The arms of a spraying drone are screwed to the outside of moulded pods with walls 4.4 mm thick. This part takes the screws on the inside.

- Datum: the arm's axis, on the inner face of the wall.
- Four M4 screws at the corners of a rectangle, 24 mm across and 47 mm high, centred on the datum.
- The arm's leads pass through the middle. They are guarded by a bought rubber grommet for a 22 mm hole in a 5 mm panel.
- In the tightest pod the floor is 32 mm below the datum and the rim 34 mm above. The side walls are 24 and 31 mm away and close in by 1 mm toward the floor. The screw pattern is turned by 10° there.
- The rotor bends the arm with up to 65 N m in the upright plane. At the tail it is 48 N m, with the screw pattern turned by 70°.
- The screws are tightened from outside, with no spanner inside.
- 3,000 a year.

Four loose nuts would each need holding and would press into the plastic. One tapped plate cannot turn and spreads the pull over the wall.

On the side arms 65 N m acts over 47 mm and is shared by two screws: about 690 N each. At the tail the turned pattern leaves one screw lowest, 39 mm below the highest, and it takes about 1.2 kN. In 5 mm of 6061-T6 the thread has about 30 mm² to shear, so it sees some 40 MPa. The grommet needs the same 5 mm.

The plate is 36 × 57 mm with 5 mm corner radii. That puts at least 5 mm of metal outside each screw's centre, and it still fits the tightest pod when turned by 10°. The 22 mm hole in the middle takes the grommet.

The outline and the large hole are cut by laser. The four threads are drilled and tapped in a jig, and tumbling takes off the sharp edges.

The part in CadQuery (millimetres):

```python
"""Nut plate."""

import cadquery as cq

ROOT_SCREWS = (24, 47)
NUT_PLATE, NUT_PLATE_T, GROMMET_D = (36, 57), 5, 22

result = (
    cq.Workplane("XY")
    .box(*NUT_PLATE, NUT_PLATE_T, centered=(True, True, False))
    .edges("|Z")
    .fillet(5)
    .faces(">Z")
    .workplane(origin=(0, 0, NUT_PLATE_T))
    .hole(GROMMET_D)
    .rarray(*ROOT_SCREWS, 2, 2)
    .hole(4)
)
```
